- When a robot's vertical arm overruns downwards, this part passes the blow from a shock absorber on the carriage into the arm.
- Datum: the middle of the arm's 40 mm wide guide face, at the upper end of its guide rail.
- Arm: aluminium, 8 mm wall here, free for 165 mm above the datum. The rail, 20 mm wide, ends at the datum.
- The carriage passes 30 mm in front of the guide face.
- A hardened pad, 20 mm across and 10 mm thick with an M6 stud 12 mm long, must face down, its back at datum height. Its axis is 37 mm from the middle of the face, round behind the arm, and 4 mm back from the face.
- Blow: up to 5.3 kN upwards on the pad, rarely.
- 400 a year.

The pad sits round the arm's corner, so the block is an angle: a 30 x 45 x 12 mm body on the guide face and a 12 mm thick lug reaching back. The lug clears the arm by 3 mm, so the arm's corner isn't struck.

The lug is weakest where it leaves the body, a 12 x 12 mm section 22 mm from the pad. There 5.3 kN bends it with 117 N m, or 405 MPa; with the twist it comes to about 480 MPa. Mild steel or plain C45 would yield. Tempered 42CrMo4 doesn't, and the block stays slim enough to pass the carriage.

Four M4 screws hold the body on, with sunk heads. They aren't meant to take the blow. Two 6 mm hardened dowels, pressed into the body 33.5 mm apart, stop the block from turning, and the lower one takes the blow: it sits in a close hole in the arm, the upper one in an upright slot. With the turning, the lower dowel carries 7.9 kN, or 165 MPa on the arm's 8 mm wall, which the aluminium, 6063-T6, bears. It also sets the block's height. The body only meets the rail's end, so the rail mustn't be cut over length. It is milled from bar and blackened.

The model, in OpenSCAD:

```openscad
// Upper end block.

$fn = 96;
eps = 0.01;

CLEARANCE = 4.5;  // M4, ISO 273, medium
COUNTERBORE = 8;
PAD_D = 20;
HARD_DOWEL = [6, 16];
PIN_SEAT_D = 5.98;
LEAD_IN = 0.5;
LUG_W = 28;
ARM_D = 40;
END_BLOCK_L = 45;
END_BLOCK_W = 30;
END_BLOCK_T = 12;
END_BLOCK_LUG = 12;
END_BLOCK_PAD = [-4, ARM_D / 2 + 3 + LUG_W / 2];
END_BLOCK_DOWELS = [6, 39.5];

x = END_BLOCK_PAD[0];
y = END_BLOCK_PAD[1];
back = ARM_D / 2 + 3;
half = END_BLOCK_W / 2;
r = PAD_D / 2;

function xy(c) = [c[0], c[1]];
function unit(v) = v / norm(v);

// The arc of radius r that rounds corner p between its neighbours.
function arc(before, p, after, r) =
    let (
        a = unit(before - p),
        b = unit(after - p),
        h = acos(a * b) / 2,
        centre = p + unit(a + b) * r / sin(h),
        from = p + a * r / tan(h) - centre,
        start = atan2(from[1], from[0]),
        sweep = sign(cross(-a, b)) * (180 - 2 * h),
        n = ceil($fn * abs(sweep) / 360)
    )
    [for (i = [0 : n]) centre + r * [cos(start + sweep * i / n), sin(start + sweep * i / n)]];

// A polygon through [u, v] or [u, v, radius].
module outline(corners) {
    n = len(corners);
    polygon([
        for (i = [0 : n - 1])
            let (c = corners[i])
            each len(c) > 2
                ? arc(xy(corners[(i + n - 1) % n]), xy(c), xy(corners[(i + 1) % n]), c[2])
                : [c]
    ]);
}

// A screw hole along x, counterbored from the front.
module end_block_seat() {
    rotate([0, 90, 0]) {
        translate([0, 0, -eps])
            cylinder(d = CLEARANCE, h = END_BLOCK_T + 2 * eps);
        translate([0, 0, END_BLOCK_T - 4.5])
            cylinder(d = COUNTERBORE, h = 4.5 + eps);
    }
}

// A reamed or bored hole, H7.
module seat(d, depth) {
    translate([0, 0, -eps]) {
        cylinder(d = d, h = depth + eps);
        cylinder(r1 = d / 2 + LEAD_IN + eps, r2 = d / 2, h = LEAD_IN + eps);
    }
}

// Blind, so that the dowel can't work through: reamed for half its length, drilled a little further.
module dowel_hole(d, length) {
    translate([0, 0, -eps])
        cylinder(d = round((d - 0.2) * 10) / 10, h = length / 2 + 1.5 + eps);
    seat(d, length / 2);
}

difference() {
    union() {
        rotate([90, 0, 90])
            linear_extrude(END_BLOCK_T)
                outline([
                    [-half, 0],
                    [half, 0],
                    [half, END_BLOCK_L, 4],
                    [-half, END_BLOCK_L, 4]
                ]);
        linear_extrude(END_BLOCK_LUG)
            outline([
                [0, 0],
                [END_BLOCK_T, 0],
                [END_BLOCK_T, back + 6, 8],
                [x + r, y + r, 8],
                [x - r, y + r, 8],
                [x - r, back, 2],
                [0, back, 3.2]
            ]);
    }

    for (v = [-5, 5], z = [17, 33])
        translate([0, v, z])
            end_block_seat();

    for (z = END_BLOCK_DOWELS)
        translate([0, 0, z])
            rotate([0, 90, 0])
                dowel_hole(PIN_SEAT_D, HARD_DOWEL[1]);

    translate([x, y, -eps])
        cylinder(d = 6, h = END_BLOCK_LUG + 2 * eps);
}
```
